- Plate from which a drone's stabilised camera hangs, on rubber dampers.
- Datum: pan axis, x across, y aft, z = 0 on the pan motor's flat top.
- Motor: 12.6 mm across, two M1.6 threads at x ±4.2, 2.2 mm deep. Thin leads with plugs of 2.2 x 1.2 mm pass through its centre.
- Four dampers at (±13, -4) and (±10, 11.5). Their necks are 2.4 mm thick and grip a 1 mm plate. Each is pulled in from above by a tail.
- A roof lies at z 4.9.
- The turning link below has a rim of radius 6.1 to 7.4 mm, with its top at z -3.2. A gap in it, 0.9 mm deep and 76° long, is centred forward. The pan must stop at 30° each way.
- Load: 26 g of camera and gimbal; 3.5 N mm on the pan stop.
- 500,000 a year.

The loads are tiny: 0.26 N of weight, and 3.5 / 6.9 = 0.5 N on the stop. Mass and the dampers' grip therefore set the plate at 1 mm, injection moulded in PC-ABS.

A disc of 15.6 mm covers the motor, and four arms, 5.6 mm wide, reach out to the dampers. Their holes are 2.5 mm, with a countersunk lead-in on top, so the barbs pull through without tearing.

The pan stop is part of the plate, which saves a piece. A lug hangs down beside the motor to z -3.9, 0.7 mm into the gap of the link's rim. It is 16° wide, because 76° less the 60° of travel leaves 16°.

Raised pads of 0.3 mm carry the two screw heads. A 4 mm hole in the middle passes the leads and their plugs.

CAD program (CadQuery, mm):

```python
"""Gimbal base."""

import math
import cadquery as cq

SIDES = (1, -1)
WALL = 1.0
HEAD_ROOM = 3.6
PAN_Y = -51
CUP_D = 14.8
SCREW_PAD = 0.3
GIMBAL_MOTOR_H = 6
GIMBAL_STATOR_D = 12.6
GIMBAL_SCREW_R = 4.2
LEAD_IN = 0.3
PAN_ROTOR_Z = 31.3
LUG = 16
DAMPERS = [(s * x, y) for s in SIDES for x, y in ((13, -55), (10, -39.5))]
GIMBAL_BASE_Z = PAN_ROTOR_Z + GIMBAL_MOTOR_H


def oblong(x0, x1, y0, y1):
    return [(x0, y0), (x1, y0), (x1, y1), (x0, y1)]


def ring(d, bore, z0, z1, start=0, angle=360):
    return (
        cq.Workplane("XZ")
        .polyline(oblong(bore / 2, d / 2, z0, z1))
        .close()
        .revolve(angle, (0, 0, 0), (0, 1, 0))
        .rotate((0, 0, 0), (0, 0, 1), start)
    )


def lug(d, bore, z0, z1, middle):
    return ring(d - 0.1, bore + 0.1, z0, z1, middle - LUG / 2, LUG)


def make_gimbal_base():
    ears = [(x, y - PAN_Y) for x, y in DAMPERS]
    screws = [(s * GIMBAL_SCREW_R, 0) for s in SIDES]
    base = cq.Workplane("XY").circle(CUP_D / 2 + 0.4).extrude(WALL)
    for x, y in ears:
        ear = (
            cq.Workplane("XY")
            .center(x / 2, y / 2)
            .slot2D(math.hypot(x, y) + 5.6, 5.6, math.degrees(math.atan2(y, x)))
            .extrude(WALL)
        )
        base = base.union(ear)
    base = base.union(lug(CUP_D + 0.2, GIMBAL_STATOR_D, PAN_ROTOR_Z + 2.1 - GIMBAL_BASE_Z, 0.2, 270))
    return (
        base.faces(">Z")
        .workplane(origin=(0, 0, 0))
        .pushPoints(ears)
        .cskHole(2 * 1.25, 2 * (1.25 + LEAD_IN), 90)
        .pushPoints(screws)
        .circle(HEAD_ROOM / 2)
        .extrude(SCREW_PAD)
        .faces(">Z")
        .workplane(origin=(0, 0, 0))
        .hole(2 * 2)
        .pushPoints(screws)
        .hole(2 * 0.9)
    )


result = make_gimbal_base()
```
